- Closes one half of a robot base's top, above live electrics. Glue and cleaner drip on it and are wiped off.
- Datum: midline, groove floor, front face of the rear panel.
- Side grooves: 1.8 mm high, roots 161.5 apart, 3 and 3.5 deep under their lips. Their floors reach further, 7 and 10.5 from the roots, which leaves 144 between them.
- Front groove: 1.8 high, root 563.5 ahead of the rear panel, 3.5 deep.
- It goes in from behind, before the rear panel.
- Rear panel: 3.4 mm holes 40 to each side of the midline, 11.5 below the groove floor.
- An earth lead with an M4 ring comes to the midline at the same height.
- Load: a hand tool laid on it, 20 N.
- Two per machine, 800 a year.

Glue has to come off with cleaner, so I choose bare 304 stainless rather than a painted sheet. At 1.5 thick it slides in grooves of 1.8. It spans the 144 between the groove floors, and a 20 N tool at the middle presses it down by about 0.12 mm.

The panel is 160 wide. It can shift by 1.5 between the groove roots and still lies at least 1.5 under each lip, so a drip on the joint doesn't fall straight in. A puddle could still creep through the 0.3 gap. Its front edge enters its groove by 3.

One bend at the rear makes a flange 20 high, which meets the rear panel. Two 4.2 holes take pressed M3 nuts, since 1.5 mm is too thin for a good thread, and a third hole takes a pressed earth stud. The flange is 138 wide, with a relief of 1.5 at each end of the bend, so the corners don't tear. Left open, these reliefs are two notches in the top, up to 1.5 by 3, through which drips fall straight onto the electrics. So I have both filled flush with silicone sealant from above at assembly, once the rear panel is screwed on, and it cures before the machine is used. It is a neutral-curing one, since the acetic kind gives off acid that corrodes the electrics. Taking the rear panel off breaks this seal, so it must be renewed each time.

The part in OpenSCAD (millimetres):

```openscad
// Deck. The midline is x = 0, the groove floor z = 131.5, and the front face of the rear panel y = 597.

$fn = 96;
eps = 0.01;

BOTH = [-1, 1];
CLINCH_D = 4.2;  // self-clinching nut: hole
STUD_D = 4;
BASE_Y = 37;  // mouth of the front groove
BASE_REAR = 597;  // front face of the rear panel
DECK_Z = 131.5;
DECK_T = 1.5;
DECK_W = 160;
DECK_EARTH_AT = [0, BASE_REAR, 120];
DECK_HOLES = [for (s = BOTH) [s * 40, DECK_EARTH_AT.y, DECK_EARTH_AT.z]];
DECK_LAP = 3;
DECK_FLANGE = 69;
DECK_FLANGE_Z = 113;
DECK_RELIEF = 1.5;  // filled flush with neutral-curing silicone sealant, once the rear panel is on

top = DECK_Z + DECK_T;
bend = BASE_REAR - 2 * DECK_T;

function arc(centre, r, from, to, steps = $fn / 4) =
    [for (i = [0 : steps])
        let (a = from + (to - from) * i / steps)
        centre + r * [cos(a), sin(a)]];

// Section of the rear flange and its bend, drawn in (y, z).
module folded() {
    centre = [bend, top - 2 * DECK_T];
    polygon(concat(
        [[BASE_REAR, DECK_FLANGE_Z]],
        arc(centre, 2 * DECK_T, 0, 90),
        [[bend - 1, top], [bend - 1, DECK_Z]],
        arc(centre, DECK_T, 90, 0),
        [[BASE_REAR - DECK_T, DECK_FLANGE_Z]]
    ));
}

// Extrudes a sketch drawn in (y, z).
module along_x(x0, x1) {
    translate([x0, 0, 0])
        rotate([90, 0, 90])
            linear_extrude(height = x1 - x0)
                children();
}

module block(x0, x1, y0, y1, z0, z1) {
    translate([x0, y0, z0])
        cube([x1 - x0, y1 - y0, z1 - z0]);
}

// Through holes that open toward the rear.
module drill(points, d, depth) {
    for (p = points)
        translate([p.x, p.y + eps, p.z])
            rotate([90, 0, 0])
                cylinder(d = d, h = depth + 2 * eps);
}

module deck() {
    difference() {
        union() {
            difference() {
                block(-DECK_W / 2, DECK_W / 2, BASE_Y - DECK_LAP, BASE_REAR, DECK_Z, top);
                block(-DECK_FLANGE - DECK_RELIEF, DECK_FLANGE + DECK_RELIEF,
                      bend, BASE_REAR + eps, DECK_Z - eps, top + eps);
            }
            along_x(-DECK_FLANGE, DECK_FLANGE) folded();
        }
        drill(DECK_HOLES, CLINCH_D, DECK_T);
        drill([DECK_EARTH_AT], STUD_D, DECK_T);
    }
}

deck();
```
